This is the hand screw that locks our drum microphone's fork to the slotted plastic arm of its rim clip. Take the outer face of the loose steel washer on the arm as datum. The washer is 14 mm across, 6.4 mm in the bore and 1.6 mm thick, and the slot behind it is 6.6 mm wide. Beyond the arm sits a brass bush with an M6 thread running from 6.9 to 18.9 mm from the datum. The hole behind it ends at a solid roof 23.1 mm from the datum.

Fingers alone must put about 800 N on the joint, reaching in behind a 20 mm wide arm. The screw gets eased at every set-up and comes right out when the microphone goes on a stand. Sweat and damp cases are normal. We need 20,000 a year.

For 800 N an M6 thread needs about 0.2 × 800 × 0.006 = 0.96 N m. On a 22 mm head that is 87 N at the rim, which a thumb and finger can manage on a diamond knurl.

The stud is 19 mm long, so it fills the bush's thread to 18.9 mm and stops 4.1 mm short of the roof. Only its last 14 mm is threaded; that starts 5 mm from the face, before the bush begins. Stress in the thread is about 800/20 = 40 MPa, which is small for steel.

Under the head a 14.5 mm neck covers the washer. It runs 3 mm, then a cone opens to full width at 6.5 mm, so the knurl stands off the arm and fingertips can get round it. The head is 15.5 mm long in all.

I turn it in one piece from free-cutting steel bar, thread and knurl it, face the head in a second chucking, and plate it with black-passivated zinc against the damp.

The model, in FreeCAD:

```python
"""Thumb screw. The diamond knurl of its head is drawn plain"""

import FreeCAD as App
import Part
from FreeCAD import Vector

SCREW_D = 6
THUMB_D = 22
THUMB_NECK_D = 14.5
THUMB_NECK = 3
THUMB_CONE = 6.5
THUMB_L = 15.5
STUD_L = 19
EDGE = 0.6

r, neck_r, stud_r = THUMB_D / 2, THUMB_NECK_D / 2, SCREW_D / 2
profile = Part.makePolygon(
    [
        Vector(0, 0, -STUD_L),
        Vector(stud_r - EDGE, 0, -STUD_L),
        Vector(stud_r, 0, EDGE - STUD_L),
        Vector(stud_r, 0, 0),
        Vector(neck_r, 0, 0),
        Vector(neck_r, 0, THUMB_NECK),
        Vector(r, 0, THUMB_CONE),
        Vector(r, 0, THUMB_L - EDGE),
        Vector(r - EDGE, 0, THUMB_L),
        Vector(0, 0, THUMB_L),
        Vector(0, 0, -STUD_L),
    ]
)
screw = Part.Face(profile).revolve(Vector(0, 0, 0), Vector(0, 0, 1), 360)

result = screw
Part.show(result)
```
